A tug on a sensor ribbon must not reach its plug. In each finger ring of a hand exoskeleton, this part presses the ribbon into a groove just before the plug. Datum: middle of the floor of the well that it lies in; x across the finger.

- Well: 18.2 × 5.6 mm with round ends, the long way across the finger.
- Groove in the floor: along the finger, 4.2 mm wide and 1.0 deep, with a bead 0.4 high across its middle.
- Ribbon: 3.6 × 0.9 mm, to be nipped by 0.3 mm at the bead. It bends upward soon after leaving.
- Threads: M2, at x ±6.3, for M2 × 5 cap screws tightened to 0.08 N m from above.
- Ceiling: a socket's underside, 3.25 mm above the floor. The socket is 8.25 mm wide, with its middle at x = 0; the screw heads may stand beside it.
- 100 a year.

With the groove 1.0 mm deep and the bead 0.4 high, a flat underside resting on the floor leaves 0.6 mm for a 0.9 mm ribbon. That is the 0.3 mm nip, set by the floor and not by how hard the screws are turned.

The bar is 17.6 × 5 mm with round ends, which leaves 0.3 mm all round in the well. At 2.8 mm thick it stays 0.45 mm below the socket, and an M2 × 5 screw still enters the thread by 2.2 mm. The screw heads, 3.8 mm wide and 2 high, reach 4.8 mm above the floor and pass beside the socket with 0.275 mm to spare. The holes are 2.4 mm.

Over the ribbon, both lower edges are rounded on a 3 mm radius, so that the cores bend round a curve and not over a corner.

It is printed solid in PETG, lying on its back. The face on the ribbon is then the last one printed and needs no support.

CAD program (CadQuery, mm):

```python
"""Grip bar."""

from math import sqrt
import cadquery as cq

m2_clear = 2.4
lead_in = 0.3
block_w = 12.5
grip_l = 17.6
grip_w = 5
grip_t = 2.8
grip_pitch = 12.6
grip_flare = (3, 1.5)
core_d = 0.9
notch_w = 4.2
block_flare = (10, 4)  # radius and length of a rounded mouth; only a default, the bar is cut with grip_flare
SIDES = (-1, 1)
grip_screws = [(side * grip_pitch / 2, 0) for side in SIDES]


def ribbon_way(depth, length=block_w, flare=block_flare):
    """The room for one ribbon across a block or bar: so deep above z = 0, with a flared mouth at each end."""
    flare_r, flare_l = flare
    end, throat = length / 2, length / 2 - flare_l
    mouth = depth + flare_r - sqrt(flare_r ** 2 - flare_l ** 2)
    return (
        cq.Workplane("YZ")
        .moveTo(0, depth)
        .lineTo(throat, depth)
        .tangentArcPoint((end, mouth), relative=False)
        .lineTo(end, -core_d)
        .lineTo(0, -core_d)
        .mirrorY()
        .extrude(notch_w / 2, both=True)
    )


result = (
    cq.Workplane("XY")
    .slot2D(grip_l, grip_w)
    .extrude(grip_t)
    .faces(">Z")
    .chamfer(lead_in)
    .faces(">Z")
    .workplane(origin=(0, 0, 0))
    .pushPoints(grip_screws)
    .hole(m2_clear)
    .cut(ribbon_way(0, grip_w, grip_flare))
)
```
